A clear acrylic link plate, 23 mm wide and 6 mm thick, runs 130 mm from an elbow pivot to a tip pivot. A hand leaning on the tip pushes it down with 25 N, and the plate alone is too weak at the elbow, where an 8 mm sleeve passes through. This piece backs it up on one face. With the elbow axis as datum, the plate has M3 screw holes 43.3 and 86.7 mm along. At the tip a second link, also 23 mm wide, crosses in the same layer as this piece and comes as close as 40° to the first. Ten pieces a year; the link is filmed from above and used indoors.

At the elbow bore only 15 mm of plate width is left, so 25 N × 130 mm gives 3250 / 90 mm³ = 36 MPa. A rib 14 mm wide and 6 mm thick, cemented and screwed to the plate, brings that to about 18 MPa.

It is laser-cut from the same clear acrylic, so the cemented joint stays see-through and both layers stretch alike with heat. The 8 mm bore is reamed, with a 0.3 mm lead-in, because the sleeve must seat in both layers. It leaves 3 mm of wall on each side. The screw holes are 3.4 mm.

The rib stops 100 mm from the elbow with a round end. At 40° between the links it then clears the crossing one by 37 × sin 40° − 7 − 11.5 = 5.3 mm. Beyond the rib the plate is on its own, but with 37 mm of lever left it sees less than 7 MPa.

The part in build123d (millimetres):

```python
"""Outer rib."""

from build123d import *

OUTER = 130
THICK = 6
RIB_W, RIB_END = 14, 100
RIB_SCREWS = [(OUTER * k / 3, 0) for k in (1, 2)]
LEAD_IN = 0.3
SLEEVE_D = 8
CLEAR = {2: 2.4, 2.5: 2.9, 3: 3.4, 4: 4.5, 5: 5.5, 6: 6.6}

with BuildPart() as rib:
    with BuildSketch():
        with Locations(((RIB_END - RIB_W / 2) / 2, 0)):
            SlotCenterToCenter(RIB_END - RIB_W / 2, RIB_W)
    extrude(amount=THICK)
    with Locations(Plane.XY.offset(THICK)):
        CounterSinkHole(SLEEVE_D / 2, SLEEVE_D / 2 + LEAD_IN, counter_sink_angle=90)
    with Locations(*RIB_SCREWS):
        Hole(CLEAR[3] / 2)

result = rib.part
```
